- The insulating wall between the two live ends of a vacuum capacitor, 10 kV peak at 13.56 MHz.
- It joins two beads of borosilicate glass 3.3, each 81 mm inside and 89.5 mm outside. Their facing ends are 53 mm apart on one axis; take one of them as the datum.
- Electrodes 75 mm across move inside and must not come within 3 mm of the wall.
- The vessel is pumped to 1e-7 mbar through this part at about 400 °C, then closed for good with no valve left on it.
- 1 bar presses from outside. The glass may reach 87 °C in use.
- Nothing may reach more than 55 mm from the axis.
- Quantity: 1,000 a year.

The beads settle the material: the same borosilicate glass fuses to them without a mismatch in shrinkage. It also insulates, takes the bake and can be closed by melting, so no valve is needed.

The body is a plain tube worked on a glass lathe, 89 mm outside, 53 mm long and 2.5 mm thick. That leaves 4.5 mm to the electrodes. Air pressure puts the wall in compression, which glass bears well: 0.1 × 44.5 / 2.5 = 1.8 MPa.

For pumping, a 9 mm side tube with a 6 mm bore joins the wall 34 mm from the datum. Its foot spreads to 15 mm with a 4 mm blend, which eases the corner where a crack could start. After the bake it is melted shut into a rounded stub 9 mm high, which ends 53.5 mm from the axis, inside the limit. The glass is annealed once it is joined to the beads, before pumping, because that heat would release gas into a closed vessel. The stub is cooled slowly in a soft flame as it is closed.

The model, in build123d:

```python
"""Envelope."""

from build123d import *

GLASS_D, GLASS_WALL, GLASS_AT, GLASS_L = 89, 2.5, 44, 53
TIP_FOOT_D, TIP_D, TIP_END_D, TIP_NECK_Z, TIP_H = 15, 9, 4.5, 2, 9
TIP_BLEND = 4
TIP_R = 2.5
TIP_WALL = 1.5
TIP_AT = 78
UP = (Align.CENTER, Align.CENTER, Align.MIN)


def section(corners):
    """A half section from corners (r, z), or (r, z, radius) where they are rounded."""
    with BuildSketch(Plane.XZ) as half:
        Polygon(*[c[:2] for c in corners], align=None)
        for r, z, radius in (c for c in corners if len(c) == 3):
            fillet(half.vertices().sort_by_distance((r, z))[0], radius)
    return half.sketch


TIP = [(TIP_FOOT_D / 2, -GLASS_WALL / 2), (TIP_D / 2, TIP_NECK_Z, TIP_BLEND), (TIP_END_D / 2, TIP_H, TIP_R), (0, TIP_H)]
TIP_ROOM = [(TIP_D / 2 - TIP_WALL, -2 * GLASS_WALL), (TIP_D / 2 - TIP_WALL, TIP_NECK_Z),
            (TIP_END_D / 4, TIP_H - TIP_WALL, TIP_R - TIP_WALL), (0, TIP_H - TIP_WALL)]

with BuildPart() as tip:  # the pump tube, melted shut
    revolve(section([(0, -GLASS_WALL / 2), *TIP]), Axis.Z)
with BuildPart() as room:
    revolve(section([(0, -2 * GLASS_WALL), *TIP_ROOM]), Axis.Z)
side = Location((0, GLASS_D / 2, TIP_AT - GLASS_AT), (-90, 0, 0))
with BuildPart() as envelope:
    Cylinder(GLASS_D / 2, GLASS_L, align=UP)
    Hole(GLASS_D / 2 - GLASS_WALL)
    add(side * tip.part)
    add(side * room.part, mode=Mode.SUBTRACT)

result = envelope.part
```
